Root of a robot hand, between wrist, palm and thumb. Datum: wrist centre; x along the hand, y toward the thumb, z out of the palm.

- Wrist ears on z = ±9.5, 17 mm wide: 3 mm dowels at x = 18.5, y = ±5.5; M3 at x = 18.5, y = 0.
- A stop bar on the wrist meets a face at x = 15.5 when the hand tilts -20° and 30°.
- Tilt cylinder: ball at x = 0, y = 31, z = 0, on an M3 stud 7.5 mm high; 121 N along the forearm, from which the wrist also flexes the hand by -45° to 50° about -y.
- Palm plates: inner faces at z = ±7.6, M2 at x = 18.5, y = -13 and -22.5.
- Thumb swing axis: parallel to x through y = 26, z = 11, gears centred on x = 29, 1 mm axle. A 15 x 16 mm motor stands square to the axis, front 14.5 mm away. 0.3 N m, 120° with stops, from pointing along y toward z. The thumb meets the stops with a flat 10 mm wide, 11.4 mm from the axis.
- Planet cheek: closes the thumb's gears, on a seat at x = 34.8; two M1.6, 12.4 mm from the axis toward the motor and 4.8 mm to each side.
- Two a year.

Wrist, tilt cylinder and thumb drive all react against each other here, so one milled 7075 piece replaces a stack of brackets.

A cross plate 5.9 mm thick carries the ears and palm plates, and its back is the stop face. The motor housing grows from its front. It leans 15° into the palm, which brings the middle of its tail to 3 mm from the hand's mid-plane. Beside the motor one flat side would keep only 0.1 mm of wall, so it is opened by a window. The gear cheek's corners stop the thumb at both ends.

A horn of 4 x 8 mm reaches back to the tilt cylinder's ball. At -20° the 121 N acts 14 mm from the middle of its root: 1.7 N m / 21 mm³ = 81 MPa. With the wrist flexed 30° as well, part of the push turns sideways: 70 MPa from that bending, 0.94 N m / 43 mm³ = 22 MPa sideways and 3 MPa of direct push make 95 MPa at a corner of the root, well within 7075.

Three main set-ups cut the shape; a jig drills the rest.

The part in FreeCAD (millimetres):

```python
"""Palm base. The housing of the thumb's swing drive, with the wrist block and the tilt cylinder's horn on its back.

Origin on the thumb's swing axis, in the middle of its gears: (29, 26, 11) from the wrist centre.
z runs along the hand; x points away from the motor, and leans 15 degrees from the hand's y toward its z."""

import FreeCAD as App
import Part
from FreeCAD import Vector
from math import acos, atan2, cos, degrees, dist, hypot, radians, sin

THUMB_SWING_RANGE = (0, 120)
PRESS = 0.02
DOWEL_DEPTH = 6
EAR_IN = 9.5
HAND_EAR_HALF = 8.5
HAND_EAR_SCREWS, HAND_EAR_DOWELS = ((18.5, 0),), ((18.5, -5.5), (18.5, 5.5))
EAR_DOWEL = 3
BALL_HIGH = 7.5
TILT_BALL = (31, 0)
PALM_GAP = 7.6
PALM_START = 15.5
FLANGE_SCREWS = ((18.5, -13), (18.5, -22.5))
THUMB_AT = (29, 26, 11)
THUMB_LEAN = 15
FINGER_HALF, HOUSING_HALF, CHEEK_IN, CHEEK_SEAT = 9.5, 7.6, 6.1, 5.8
WALL_AT = 10.5
MOTOR_AT = 14.5
LONG_BACK = 32
MOTOR = 15
MOTOR_NOSE = 6
WINDOW = 8
CHEEK_SCREWS_AT = ((-12.4, -4.8), (-12.4, 4.8))
MOTOR_SCREW_AT = -16.4
SWING_STOP = 4.9
SWING_FACE = 11.4
FINGER_AXLE = 1
WAYS = {"X": Vector(1, 0, 0), "Y": Vector(0, 1, 0), "Z": Vector(0, 0, 1)}


def point(axis, at, level):
    """The point that lies at (u, v) across an axis, and at a level along it."""
    u, v = at
    return Vector(*{"X": (level, u, v), "Y": (u, level, v), "Z": (u, v, level)}[axis])


def polar(radius, angle, about=(0, 0)):
    return about[0] + radius * cos(radians(angle)), about[1] + radius * sin(radians(angle))


def swung(at, angle):
    return polar(hypot(*at), heading((0, 0), at) + angle)


def heading(a, b):
    return degrees(atan2(b[1] - a[1], b[0] - a[0]))


def tangents(circles):
    """For each circle (u, v, radius) of a closed band, the angles at which the band meets and leaves it."""
    leaves = [heading(a, b) - degrees(acos((a[2] - b[2]) / dist(a[:2], b[:2]))) for a, b in zip(circles, circles[1:] + circles[:1])]
    meets = leaves[-1:] + leaves[:-1]
    return [(a, a + (b - a) % 360) for a, b in zip(meets, leaves)]


def lobe(*circles):
    """What a taut band encloses, anticlockwise round circles (u, v, radius)."""
    arcs = [[Vector(*polar(r, t, (u, v)), 0) for t in (a, (a + b) / 2, b)] for (u, v, r), (a, b) in zip(circles, tangents(circles))]
    edges = []
    for arc, following in zip(arcs, arcs[1:] + arcs[:1]):
        if arc[0].distanceToPoint(arc[2]) > 1e-4:
            edges.append(Part.Arc(*arc).toShape())
        if arc[2].distanceToPoint(following[0]) > 1e-4:
            edges.append(Part.LineSegment(arc[2], following[0]).toShape())
    return Part.Face(Part.Wire(edges))


def hole(axis, spots, diameter, mouth, floor, sink=0):
    """Holes from a mouth to a floor; sink is the diameter of a 90 degree lead-in or countersink."""
    way = WAYS[axis] * (1 if floor > mouth else -1)
    lead = (sink - diameter) / 2 if sink else 0
    drills = []
    for spot in spots:
        at = point(axis, spot, mouth)
        drill = Part.makeCylinder(diameter / 2, abs(floor - mouth) - lead, at + way * lead, way)
        if sink:
            drill = drill.fuse(Part.makeCone(sink / 2, diameter / 2, lead, at, way))
        drills.append(drill)
    return drills


CENTRE = [(0, 0)]


def dowel_seats(spots, diameter, face, axis="Z"):
    """Reamed holes in a block's face, for the dowels that locate a plate."""
    return hole(axis, spots, diameter - PRESS, face, face - (DOWEL_DEPTH + 1) * (1 if face > 0 else -1), diameter + 0.6)


TILT_SEAT = TILT_BALL[0] - BALL_HIGH
MOTOR_BORE = MOTOR + 0.03


def stop_corners(face, lever, low, high):
    """The corners of a cheek that meet a face of the next link at both ends of its range."""
    return (*swung((face - 1, -lever), low), 1), (0, 0, FINGER_HALF), (*swung((face - 1, lever), high), 1)


def drive_housing(back, stops):
    """Motor bore, front wall and crown-side cheek of a finger drive, with the joint's stops; the planet cheek closes it."""
    body = Part.makeBox(back - WALL_AT, 2 * FINGER_HALF, 2 * HOUSING_HALF, Vector(-back, -FINGER_HALF, -HOUSING_HALF))
    cheek = lobe((-WALL_AT, -FINGER_HALF, 0), (0, 0, FINGER_HALF), *stops, (-WALL_AT, FINGER_HALF, 0))
    cheek.translate(Vector(0, 0, -HOUSING_HALF))
    body = body.fuse(cheek.extrude(Vector(0, 0, HOUSING_HALF - CHEEK_IN))).removeSplitter()
    deep = HOUSING_HALF - CHEEK_SEAT
    cuts = [
        Part.makeBox(MOTOR_AT, 2 * FINGER_HALF, deep, Vector(-MOTOR_AT, -FINGER_HALF, CHEEK_SEAT)),
        Part.makeBox(back - MOTOR_AT, WINDOW, deep, Vector(-back, -WINDOW / 2, CHEEK_SEAT)),
    ]
    cuts += hole("X", CENTRE, MOTOR_BORE, -back, -MOTOR_AT)
    cuts += hole("X", CENTRE, MOTOR_NOSE + 0.1, -MOTOR_AT, -WALL_AT)
    cuts += hole("Z", CENTRE, FINGER_AXLE + 0.05, -HOUSING_HALF, -CHEEK_IN, FINGER_AXLE + 0.5)
    cuts += hole("Z", CHEEK_SCREWS_AT, 1.6, CHEEK_SEAT, CHEEK_SEAT - 3.2)
    cuts += hole("Y", [(MOTOR_SCREW_AT, 0)], 2, FINGER_HALF, 0)
    for tool in cuts:
        body = body.cut(tool)
    return body


# the thumb's x, y and z lie along the hand's y, z and x, before the lean
THUMB_ON_HAND = App.Placement(Vector(*THUMB_AT), App.Rotation(Vector(1, 1, 1), 120) * App.Rotation(Vector(0, 0, 1), THUMB_LEAN))

hand, front = THUMB_ON_HAND.inverse(), THUMB_AT[0] - HOUSING_HALF
half = [(-26, PALM_GAP), (-HAND_EAR_HALF, PALM_GAP), (-HAND_EAR_HALF, EAR_IN), (14, EAR_IN), (14, 4), (TILT_SEAT, 4)]
corners = [Vector(PALM_START, y, z) for y, z in half + [(y, -z) for y, z in half[::-1]]]
block = Part.Face(Part.makePolygon(corners + corners[:1])).extrude(Vector(front - PALM_START, 0, 0))
inner = [e for e in block.Edges if abs(e.CenterOfMass.y - 14) < 1e-4 and abs(abs(e.CenterOfMass.z) - 4) < 1e-4]
block = block.makeFillet(3, inner)
block = block.fuse(Part.makeBox(PALM_START + 4, 4, 8, Vector(-4, TILT_SEAT - 4, -4))).removeSplitter()

drills = hole("Y", CENTRE, 3, TILT_SEAT, TILT_SEAT - 4)
for side in (-1, 1):
    drills += hole("Z", HAND_EAR_SCREWS, 3, side * EAR_IN, side * (EAR_IN - 8))
    drills += dowel_seats(HAND_EAR_DOWELS, EAR_DOWEL, side * EAR_IN)
    drills += hole("Z", FLANGE_SCREWS, 2, side * PALM_GAP, side * (PALM_GAP - 5.5))
for drill in drills:
    block = block.cut(drill)

part = drive_housing(LONG_BACK, stop_corners(SWING_FACE, SWING_STOP, *(end - THUMB_LEAN for end in THUMB_SWING_RANGE)))
result = part.fuse(block.transformed(hand.toMatrix())).removeSplitter()
Part.show(result)
```
